Three foam frames keep water away from the Peltier modules under a thermal cycler's sample block, and one part must squeeze all three by 25 to 40%. Heights count from the top of the circuit board round the modules, and plan sizes from the block's centre: a 2 mm seal (135 x 101 outside, 127 x 94 mm inside) lies on the board; a 3 mm seal (123 x 85, 112 x 76) lies on the block's 124 x 86 mm flange at 5.4 mm, inside which wells rise over 105.4 x 69.4 mm; and a 4 mm seal (143 x 109, 134 x 100) goes under a deck whose faces are at 6.4 and 9.4 mm, with a window of 135 x 101 mm that should be filled flush. M3 threads lie below the board at (±75, ±28), a ring on top may press with 50 N at each of (±58, ±38), the block reaches 100 °C, and 4,000 are needed yearly.

The seals lie at three heights, so the part is a stepped frame. Its foot stands at 1.4 mm and presses the board's seal by 30%. A flange, with its top at 3.6 mm, leaves 2.8 mm for the deck's seal, also 30%. A roof with its underside at 7.4 mm leaves 2 mm over the block's flange, 33%.

Four 7 mm pads under the screws stand on the board. They set these gaps, however hard the screws are tightened.

Above the flange the frame passes through the deck's window with 0.6 mm a side and ends flush. The roof's opening of 110 x 74 mm clears the wells by 2.3 mm, and the walls stay about 2 mm or more from the hot block.

At 100 °C a soft plastic would creep and let the seals go slack. I injection mould it in PPS with 40% glass.

The roof is 2 mm thick. A 50 N post stands 6 mm inside the wall; on a strip only 9 mm wide that gives 50 x 6 / (9 x 2² / 6) = 50 MPa.

The model, in OpenSCAD:

```openscad
// Retainer. Squeezes the two seals that keep condensate from the modules; its flange presses a third under the deck.
// Heights here are the whole machine's: the top of the board lies at z = 157.6.

$fn = 96;

WALL = 3;
CLEAR = 3.4;
DECK_Z = 167;
DECK_WINDOW = [135, 101];
PITCH = 9;
COLUMNS = 12;
ROWS = 8;
BLOCK = [124, 86, 3];
SINK_Z = 156;
FOIL_T = 0.2;
MODULE_T = 3.6;
BLOCK_Z = SINK_Z + MODULE_T + 2 * FOIL_T;
RETAINER_SCREWS = [for (x = [-75, 75], y = [-28, 28]) [x, y]];
PCB = 1.6;
SEAL_GAP = 1.4;
BOARD_SEAL = [[135, 101], [127, 94]];
BLOCK_SEAL_GAP = 2;
DECK_SEAL_GAP = 2.8;
DECK_SEAL = [[143, 109], [134, 100]];

function grown(size, by) = [size[0] + 2 * by, size[1] + 2 * by];

// A rounded prism from z0 to z1 that narrows toward z1; it has its full size at z0.
module pad(at, size, radius, z0, z1, angle = 1) {
    h = abs(z1 - z0);
    narrow = radius - h * tan(angle);
    hull()
        for (x = [-1, 1], y = [-1, 1])
            translate([
                at[0] + x * (size[0] / 2 - radius),
                at[1] + y * (size[1] / 2 - radius),
                min(z0, z1)
            ])
                cylinder(h = h, r1 = z1 > z0 ? radius : narrow, r2 = z1 > z0 ? narrow : radius);
}

// A boss, d across at its free end z0, that widens toward z1.
module peg(at, d, z0, z1, angle = 0.6) {
    translate([at[0], at[1], z0])
        cylinder(h = z1 - z0, r1 = d / 2, r2 = d / 2 + (z1 - z0) * tan(angle));
}

module rod(at, d, z0, z1) {
    translate([at[0], at[1], z0])
        cylinder(h = z1 - z0, d = d);
}

RETAINER_FOOT = SINK_Z + PCB + SEAL_GAP;
RETAINER_FLANGE = DECK_Z - WALL - DECK_SEAL_GAP;
RETAINER_ROOF = BLOCK_Z + BLOCK[2] + BLOCK_SEAL_GAP;

module retainer() {
    foot = RETAINER_FOOT;
    roof = RETAINER_ROOF;

    difference() {
        union() {
            pad([0, 0], grown(DECK_WINDOW, -0.5), 4.5, foot, DECK_Z);
            pad([0, 0], grown(DECK_SEAL[0], 0.5), 9, foot, RETAINER_FLANGE);
            for (at = RETAINER_SCREWS) {
                pad([at[0] - sign(at[0]) * 3, at[1]], [16, 14], 3, foot, RETAINER_FLANGE);
                peg(at, 7, SINK_Z + PCB, foot + 1, 1);
            }
        }
        pad([0, 0], grown(BOARD_SEAL[1], 0.5), 2, foot - 1, roof);
        for (at = RETAINER_SCREWS)
            rod(at, CLEAR, SINK_Z, DECK_Z);
        pad([0, 0], [COLUMNS * PITCH + 2, ROWS * PITCH + 2], 3, DECK_Z + 1, roof - 1);
    }
}

retainer();
```
